Design the arm through which a hip servo swings a small robot's thigh. The servo's metal horn is sunk in the arm's inner face until its blade is flush, pointing toward the thigh, and is centred on the joint axis: a 10 mm hub and a blade 1.8 mm thick, 7 mm wide at the axis and 5 mm at 11.5 mm, with a round end. An M3 screw with a 6 mm head, 1.3 mm high, comes from outside. The thigh's cross piece, 7 mm thick along the arm, meets the same inner face, centred 38 mm from the axis; its end has a hole for a 2 mm screw and, 4.7 mm to each side, a pocket of 3.85 × 2.85 mm, 2.3 mm deep, tapering 8 degrees. The servo stalls at 1.1 N m, and the arm must add no play. It works indoors, and four are made a year.

Stiffness and a tight grip at both ends matter here, over a 38 mm reach. PA12 sintered from powder suits four pieces a year and is nearly as strong in the lugs as in the arm. It is built lying flat, which keeps the walls of the horn's seat upright.

At the axis a 15 mm boss, 4.2 mm thick, takes the horn in a seat 1.8 mm deep. The seat grips the blade by 0.2 mm and has a 0.4 mm lead-in. The M3 screw's head is sunk flush, over 1.1 mm of nylon that it clamps to the horn.

The arm is 12.4 mm wide and 3.6 mm thick, so stall bends it to about 12 MPa, roughly a quarter of the nylon's strength. It widens to 15 mm at the foot. One screw would let the foot turn, so two tapered lugs beside it wedge into the pockets. They start 0.15 mm too large and are drawn home by the screw.

The part in CadQuery (millimetres):

```python
"""Thigh drive arm."""

import cadquery as cq

HORN_THICK, HORN_REACH, HORN_ROOT, HORN_TIP = 1.8, 11.5, 7, 5  # the servo's stock single-arm horn, sunk in each drive arm
CLEAR_D = 2.3
HEAD_SEAT_D = 4.2
PILOT_PLAY, LEAD_IN = 0.2, 0.4  # of printed seats
HORN_GRIP = 0.2
BASE_THICK = 7
LUG_SIZE, LUG_CORNER, LUG_PITCH, LUG_LENGTH, LUG_TAPER = (4, 3), 0.9, 9.4, 1.8, 8  # a pair carries the stall torque; the screw between them wedges them home
THIGH_ARM = 38
ARM_BOSS_D, ARM_BOSS_THICK, ARM_THICK, ARM_WAIST, ARM_EDGE = 15, 4.2, 3.6, 12.4, 1.2
ARM_HUB_D, ARM_SEAT, ARM_BEVEL = 10, 2.8, 2.4
HORN_SEAT, HORN_SCREW_HOLE, HORN_RECESS_D = 2.9, 3.2, 6.8


def horn_outline(play=0.0, grip=0.0):
    """The horn's hub and its blade, toward -y. Its seat has play round the hub, and grips the blade."""
    root, tip = (HORN_ROOT - grip) / 2, (HORN_TIP - grip) / 2
    return (
        cq.Sketch()
        .circle((ARM_HUB_D + play) / 2)
        .polygon([(root, 0), (-root, 0), (-tip, -HORN_REACH), (tip, -HORN_REACH), (root, 0)])
        .push([(0, -HORN_REACH)])
        .circle(tip)
        .reset()
        .clean()
    )


def lug():
    """A tapered tenon, hanging from the arm's underside."""
    outline = cq.Sketch().rect(*LUG_SIZE).vertices().fillet(LUG_CORNER).reset()
    return (
        cq.Workplane("XY")
        .placeSketch(outline)
        .extrude(LUG_LENGTH, taper=LUG_TAPER)
        .faces(">Z")
        .edges()
        .chamfer(0.3)
        .rotate((0, 0, 0), (0, 1, 0), 180)
    )


length = THIGH_ARM

end, boss, waist = -length - BASE_THICK / 2, ARM_BOSS_D / 2, ARM_WAIST / 2
edge = [(waist, 0), (waist, -length + 7), (boss, -length + 3), (boss, end + ARM_BEVEL), (boss - ARM_BEVEL, end)]
points = [(-x, y) for x, y in edge] + edge[::-1]
outline = (
    cq.Sketch()
    .circle(boss - 0.2)
    .polygon(points + points[:1])
    .clean()
    .vertices(cq.selectors.BoxSelector((-10, -length + 2, -1), (10, -1, 1)))
    .fillet(6)
    .reset()
    .vertices(cq.selectors.BoxSelector((-10, end - 1, -1), (10, end + ARM_BEVEL + 0.1, 1)))
    .fillet(2)
    .reset()
)
arm = (
    cq.Workplane("XY")
    .placeSketch(outline)
    .extrude(ARM_THICK)
    .faces(">Z")
    .edges()
    .fillet(ARM_EDGE)
    .union(cq.Workplane("XY").cylinder(ARM_BOSS_THICK, boss, centered=(True, True, False)))
    .faces(">Z")
    .edges()
    .fillet(ARM_EDGE)
)

bevel = (
    cq.Workplane("YZ")
    .polyline([(end, ARM_THICK), (end, ARM_THICK - ARM_BEVEL), (end + ARM_BEVEL, ARM_THICK)])
    .close()
    .extrude(boss, both=True)
)
arm = arm.cut(bevel)

horn = cq.Workplane("XY").placeSketch(horn_outline(PILOT_PLAY, HORN_GRIP)).extrude(HORN_THICK)
arm = arm.cut(horn)
rim = [e for wire in arm.faces("<Z").val().innerWires() for e in wire.Edges()]
arm = arm.newObject(rim).chamfer(LEAD_IN)

arm = (
    arm.copyWorkplane(cq.Workplane("XY", origin=(0, 0, ARM_BOSS_THICK)))
    .pushPoints([(0, 0)])
    .cboreHole(HORN_SCREW_HOLE, HORN_RECESS_D, ARM_BOSS_THICK - HORN_SEAT)
    .copyWorkplane(cq.Workplane("XY", origin=(0, -length, ARM_THICK)))
    .pushPoints([(0, 0)])
    .cboreHole(CLEAR_D, HEAD_SEAT_D, ARM_THICK - ARM_SEAT)
)
for x in (-LUG_PITCH / 2, LUG_PITCH / 2):
    arm = arm.union(lug().translate((x, -length, 0)))

result = arm
```
